On this robot a unit sits in a round socket and is locked by turning. Your piece stops it from turning back until someone presses a button. Heights start at the plate under the socket; y is measured to the rear from the socket's axis; all in mm.

- The unit's end face is at 22. It has a notch 8.6 wide and 3 deep at y 46.5.
- The socket has an 8.3 bore there, and from it a slot 8.3 wide to the rear, with its roof at 15.
- The button comes out through a 13.5 hole in the outer skin at y 74. The skin falls from 25.4 at y 68 to 20.8 at y 86, and the button should lie flush.
- Under it a spring, 6.4 outside and 5.2 inside, stands on the plate, 11.5 long when fitted. The plate has a 4.6 hole there.

A press of 3 must free the unit. A twist puts 108 N sideways on the piece. Indoor use, 50 a year.

Button and bolt are 27.5 mm apart and must move together, so they are one piece joined by an arm. Sintered PA12 suits 50 a year and lets the button's top follow the sloping skin.

The bolt is 7.7 mm across, which leaves 0.6 in its bore. It rises to 24.5, so it bites 2.5 into the notch. The 108 N shears its 46.6 mm² section at 2.3 MPa. Its round flank meets the notch along a line, so denting there is to be tested. Pressed by 3, its tip drops to 21.5 and clears the unit by 0.5.

The arm is 12 high and starts 3 above the plate. At rest the spring holds it against the slot's roof; when pressed it lands on the plate. Both stops thus come from the arm itself.

The button is 12 across. A pocket of 7.4 in its underside takes the spring, and a 4 mm peg through the spring dips into the plate's hole. The peg keeps spring and button in line.

CAD program (CadQuery, mm):

```python
"""Latch. Its button draws the bolt out of the unit's spigot. The spring sits round the peg, under the button.

z = 0 is the floor of the room; the top of the plate under the socket is at z = 163."""

import math
import cadquery as cq

SEAT_Z = 193  # the top seat, on which a service unit stands
NECK_R = 60.5
SEAM = 0.3
RING_ANGLES = (0, 10, 19, 27, 37, 48, 62, 76, 90)  # from the flank round to the nose or tail
CREASE = (168, 172, 176, 172, 164, 162, 166, 170, 172)
CREASE_Z, TOP_RISE = 140, 0.085  # the crease lies in a plane that rises toward the tail
CREASE_BLEND = 2.5
TAIL = (0, 0, 0, 0, 0, 1, 5, 3, -3)  # the tail is fuller than the nose, and flat behind its safety edge
TOP_RINGS = [  # height at the middle, rise toward the tail, reach
    (150, TOP_RISE, (131, 135, 140, 143, 145, 146, 151, 155, 157)),
    (159, TOP_RISE, (107, 109, 113, 117, 123, 129, 135, 139, 140)),
    (169, TOP_RISE, (88, 89, 91, 94, 99, 104, 109, 112, 113)),
    (177, 0.08, (74, 74, 75, 76, 78, 80, 83, 85, 86)),
    (185, 0.05, (65, 65, 65, 65, 66, 66, 67, 68, 68))]
WHEEL_R = 40
AXLE_Z = WHEEL_R
BRACKET_TOP = 26.5
PAD_SQUEEZED = 3.5
SPRING_D = 6.4
SPRING_L = 11.5
CHASSIS_Z = AXLE_Z + BRACKET_TOP + PAD_SQUEEZED
CHASSIS_T = 3
SHEET = 2
CHASSIS_TOP = CHASSIS_Z + CHASSIS_T
PILLAR = (4, 7, 45, 10, 8)
TOP_PILLAR = (4, 7, 40, 8, 8)
DECK_Z = CHASSIS_TOP + PILLAR[2]
TOP_PLATE_Z = DECK_Z + SHEET + TOP_PILLAR[2]
RING_Z = TOP_PLATE_Z + CHASSIS_T
SPIGOT_L = 8
BOLT_Y, BOLT_D, BOLT_BITE, BOLT_PLAY, LATCH_STROKE, LATCH_ARM = 46.5, 8, 2.5, 0.3, 3, 12  # a sprung bolt locks the unit against turning
BUTTON_Y = 74
BUTTON_D = 12
LATCH_PEG = 4


def polar(r, angle):
    return r * math.cos(math.radians(angle)), r * math.sin(math.radians(angle))


HALF_ROUND = [*RING_ANGLES, *(180 - a for a in RING_ANGLES[-2::-1])]
ALL_ROUND = HALF_ROUND + [180 + a for a in HALF_ROUND[1:-1]]


def contour(level, rise, reach, tail=0):
    """Points all round the body, in a plane that rises toward the tail."""
    rear = [r + tail * more for r, more in zip(reach, TAIL)]
    flat = [polar(r, a) for a, r in zip(ALL_ROUND, [*rear, *rear[-2::-1], *reach[1:], *reach[-2:0:-1]])]
    return [cq.Vector(x, y, level + rise * y) for x, y in flat]


def quarters(points):
    """A smooth closed curve through the points, as four edges that meet at the nose, the tail and the flanks."""
    curve = cq.Edge.makeSpline(points, periodic=True, parameters=[*ALL_ROUND, 360])
    return cq.Wire.assembleEdges([curve.trim(a, a + 90) for a in (0, 90, 180, 270)])


def dome():
    """The domed top of the body, from the rounded crease up to the neck, as a surface."""
    crease = contour(CREASE_Z, TOP_RISE, CREASE, 1)
    top = [contour(*row, tail=0.5 ** k) for k, row in enumerate(TOP_RINGS)] + [contour(SEAT_Z - SEAM, 0, [NECK_R] * len(TAIL))]
    high = [p + (q - p).normalized() * CREASE_BLEND for p, q in zip(crease, top[0])]
    return cq.Solid.makeLoft([quarters(ring) for ring in (high, *top)]).Shells()[0]


low = RING_Z + LATCH_STROKE

button = (
    cq.Workplane("XY", origin=(0, BUTTON_Y, low))
    .circle(BUTTON_D / 2)
    .extrude(SEAT_Z - low)
    .split(dome())
    .solids("<Z")
)
arm = (
    cq.Workplane("XY", origin=(0, (BOLT_Y + BUTTON_Y) / 2, low))
    .slot2D(BUTTON_Y - BOLT_Y + BOLT_D - BOLT_PLAY, BOLT_D - BOLT_PLAY, 90)
    .extrude(LATCH_ARM)
)
bolt = (
    cq.Workplane("XY", origin=(0, BOLT_Y, low))
    .circle((BOLT_D - BOLT_PLAY) / 2)
    .extrude(SEAT_Z - SPIGOT_L + BOLT_BITE - low)
    .faces(">Z")
    .chamfer(0.4)
)
spring_room = (
    cq.Workplane("XY", origin=(0, BUTTON_Y, RING_Z + SPRING_L))
    .circle(SPRING_D / 2 + 0.5)
    .extrude(-SPRING_L)
)
peg = (
    cq.Workplane("XY", origin=(0, BUTTON_Y, RING_Z + SPRING_L))
    .circle(LATCH_PEG / 2)
    .extrude(-(SPRING_L + CHASSIS_T + 1))
    .faces("<Z")
    .chamfer(0.5)
)

result = button.union(arm).union(bolt).cut(spring_room).union(peg)
```
